The base rail of a chair's arm frame is an open tube, and its ends need closing.

- Tube: 45 x 20 mm outside with corners of 5 mm, 2 mm walls, bore 41 x 16 mm with corners of 3 mm. The bore is raw and varies from tube to tube.
- One 45 mm face of the tube lands flat on a seat rail whenever the arm is raised, so nothing may stand out beyond the tube's outline.
- The seat rail's capped end lies 10.5 mm beyond the tube's end; the part shouldn't reach past it.
- Hands, clothes and van walls touch it, so no sharp edges.
- Fitted by hand tool after coating; must not work loose.
- Black. Four per chair, 24,000 a year.

A raw bore that varies calls for something that gives, so this is injection moulded in hard black TPE, about 95 Shore A.

Outside, it is a half round of 10 mm radius. It starts on the tube's 45 x 20 mm outline and curves away from there, so it can't hold the rail off its seat, and it ends 0.5 mm inside the seat rail's cap. The short flanks have 2 degrees of draft.

Inside the tube sits a shank 18 mm long with three barbed rings, each 0.3 mm larger than the bore all round. Every ring has 4 mm of full size and 2 mm of taper, and the last tapers at 20 degrees to find the hole. The bite is shallow enough to strip from the mould. The shank is hollow with a 3.2 mm wall, and the dome is cored too: the rings can flex, and there is no thick lump to sink.

The part in OpenSCAD (millimetres):

```openscad
// Base plug.

$fn = 96;

THIN = 20;
HEAVY_WALL = 2;
BASE_W = 45;  // the base rails: their width is the lever that holds the back up
BASE_R = 5;
SHANK_WALL = 3.2;
DRAFT = 1;
BARB_BITE = 0.3;
BARB_LAND = 4;
BARB_LEAD = 2;
BARB_ANGLES = [6, 6, 20];  // the last leads into the tube
SHANK_L = len(BARB_ANGLES) * (BARB_LAND + BARB_LEAD);
eps = 0.01;

// Places its children at the corner centres of a rounded rectangle [w, h, r].
module at_corners(rect) {
    for (x = [-1, 1], y = [-1, 1])
        translate([x * (rect[0] / 2 - rect[2]), y * (rect[1] / 2 - rect[2]), 0])
            children();
}

// A hollow shank below z = 0, with barbed rings that are larger than the tube's bore.
module add_shank(bore) {
    ring_r = bore[2] + BARB_BITE;
    hollow_r = ring_r - SHANK_WALL;

    difference() {
        union() {
            children();
            for (k = [0 : len(BARB_ANGLES) - 1])
                translate([0, 0, -k * (BARB_LAND + BARB_LEAD)])
                    barb(bore, ring_r, BARB_ANGLES[k]);
        }
        core(bore, hollow_r);
    }
}

// One ring: a straight land with a tapered lead below it.
module barb(bore, r, angle) {
    hull()
        at_corners(bore) {
            translate([0, 0, -BARB_LAND])
                cylinder(h = BARB_LAND + eps, r = r);
            translate([0, 0, -BARB_LAND - BARB_LEAD])
                cylinder(h = BARB_LEAD, r1 = r - BARB_LEAD * tan(angle), r2 = r);
        }
}

// The drafted hollow; its small corner rounds run out to sharp edges on the way up.
module core(bore, r) {
    grow = r - bore[2] - SHANK_L * tan(DRAFT);

    hull() {
        translate([0, 0, -SHANK_L])
            at_corners(bore) {
                translate([0, 0, -eps])
                    cylinder(h = eps, r = r);
                cylinder(h = r / tan(DRAFT), r1 = r, r2 = 0);
            }
        translate([0, 0, -eps / 2])
            cube([bore[0] + 2 * grow, bore[1] + 2 * grow, eps], center = true);
    }
}

// Half round about x, with drafted flanks; an angle of 360 makes it fully round.
module dome(w, h, r, angle = 180) {
    top = w / 2 - h / 2 * tan(2 * DRAFT);
    foot = w - top;  // the flanks run on below the axis, to keep the fillets off it

    rotate([90, 0, 90])
        rotate_extrude(angle = angle)
            intersection() {
                offset(r = r)
                    offset(delta = -r)
                        polygon([[-h / 2, -foot], [h / 2, -top], [h / 2, top], [-h / 2, foot]]);
                translate([0, -w])
                    square([h, 2 * w]);
            }
}

w = BASE_W;
h = THIN;
r = BASE_R;
wall = HEAVY_WALL;

bore = [w - 2 * wall, h - 2 * wall, r - wall];
thick = wall + SHANK_WALL + 0.1;

difference() {
    add_shank(bore)
        dome(w, h, r);
    // the lower half of this cutter lies within the hollow shank
    dome(w - 2 * thick, h - 2 * thick, max(r - thick, 1), angle = 360);
}
```
